We need the sheet for a servo motor's stator. The stack is 230 mm long, and 1,200 motors a year will use some 550,000 sheets.

All sizes are from the shaft axis. The rotor is 114.68 mm across and needs a gap of 0.6 to 0.7 mm. The shell, bored to 178 mm, is shrunk over the stack and must grip it. Four poles carry 5.0 mWb each, at up to 100 Hz.

The winding has 36 coil sides, evenly spaced. Each has up to 56 enamelled wires of 1.25 mm inside a 0.25 mm paper liner, closed toward the rotor by a 0.38 mm paper wedge. A machine draws the wires in from the bore. The sheets must line up with each other and be joined before winding.

Flux and copper compete for the same ring of steel. The sheet is electrical steel, 0.50 mm thick, so 460 make the 230 mm stack, or 552,000 a year. At 0.61 mm 377 would do, but that is not a stock thickness: electrical steel is commonly sold at 0.35, 0.50 and 0.65 mm. The die's clearance follows from the 0.50 mm. At this number a progressive die is the clear choice.

The bore is 116 mm, for a gap of 0.66 mm. The 36 slots widen outward so that the teeth stay parallel, 3.4 mm wide, and no part of a tooth saturates first. The slots end at radius 79.3 mm and leave 9.7 mm of back iron. That carries half a pole's flux at 2.5 mWb / (9.7 x 230 mm²), about 1.1 T. Each slot has about 160 mm², of which 56 wires take 69 mm² as bare copper.

A 2.8 mm mouth lets the wires in, and the tooth tips beside it hold the wedge. The outside is 178.08 mm, ground as a stack, for the shrink fit. Four half-round notches there line the sheets up and take the welds.

The model, in FreeCAD:

```python
"""Stator lamination."""

import math
import FreeCAD as App
import Part
from FreeCAD import Vector

STATOR_D = 178
SHEET_T = 0.5  # a stock thickness; 460 sheets make the stack
STATOR_BORE, STATOR_SHRINK = 116, 0.08
SLOTS, SLOT_MOUTH, SLOT_TOP_R, SLOT_END_R, SLOT_RADIUS = 36, 2.8, 59.5, 74.5, 4.8  # 56 wires fill a little over half a slot
SLOT_PITCH = 360 / SLOTS
NOTCHES, NOTCH_D = 4, 4  # line the stack up


def tan(degrees):
    return math.tan(math.radians(degrees))


def polar(r, degrees):
    return r * math.cos(math.radians(degrees)), r * math.sin(math.radians(degrees))


SLOT_LEAN = SLOT_PITCH / 2  # the teeth have parallel sides


def slot_side(radius, top):
    """Where a slot's side leaves its round bottom, and where it ends at the top."""
    dx, y = polar(radius, 90 + SLOT_LEAN)
    return (SLOT_END_R + dx, y), (top, y - (SLOT_END_R + dx - top) * tan(SLOT_LEAN))


def slot_edges(radius, top):
    """One slot on the x axis with its mouth, and the bore from there to the next slot."""
    (x0, y0), (x1, y1) = slot_side(radius, top)
    bore_r, y2 = STATOR_BORE / 2, SLOT_MOUTH / 2
    x2 = math.sqrt(bore_r**2 - y2**2)
    lower = [Vector(x2, -y2), Vector(x1, -y2), Vector(x1, -y1), Vector(x0, -y0)]
    upper = [Vector(x0, y0), Vector(x1, y1), Vector(x1, y2), Vector(x2, y2)]
    tooth_middle = Vector(*polar(bore_r, SLOT_PITCH / 2), 0)
    next_slot = Vector(*polar(bore_r, SLOT_PITCH - math.degrees(math.atan2(y2, x2))), 0)

    edges = [Part.LineSegment(a, b).toShape() for a, b in zip(lower, lower[1:])]
    edges.append(Part.Arc(lower[-1], Vector(SLOT_END_R + radius, 0), upper[0]).toShape())
    edges += [Part.LineSegment(a, b).toShape() for a, b in zip(upper, upper[1:])]
    edges.append(Part.Arc(upper[-1], tooth_middle, next_slot).toShape())
    return edges


slot = slot_edges(SLOT_RADIUS, SLOT_TOP_R)
outline = []
for i in range(SLOTS):
    angle = SLOT_LEAN + i * SLOT_PITCH
    outline += [edge.rotated(Vector(0, 0, 0), Vector(0, 0, 1), angle) for edge in slot]
opening = Part.Face(Part.Wire(outline)).extrude(Vector(0, 0, SHEET_T))

lamination = Part.makeCylinder((STATOR_D + STATOR_SHRINK) / 2, SHEET_T)
for i in range(NOTCHES):
    x, y = polar(STATOR_D / 2, i * 360 / NOTCHES)
    lamination = lamination.cut(Part.makeCylinder(NOTCH_D / 2, SHEET_T, Vector(x, y, 0)))
lamination = lamination.cut(opening).removeSplitter()

result = lamination
Part.show(result)
```
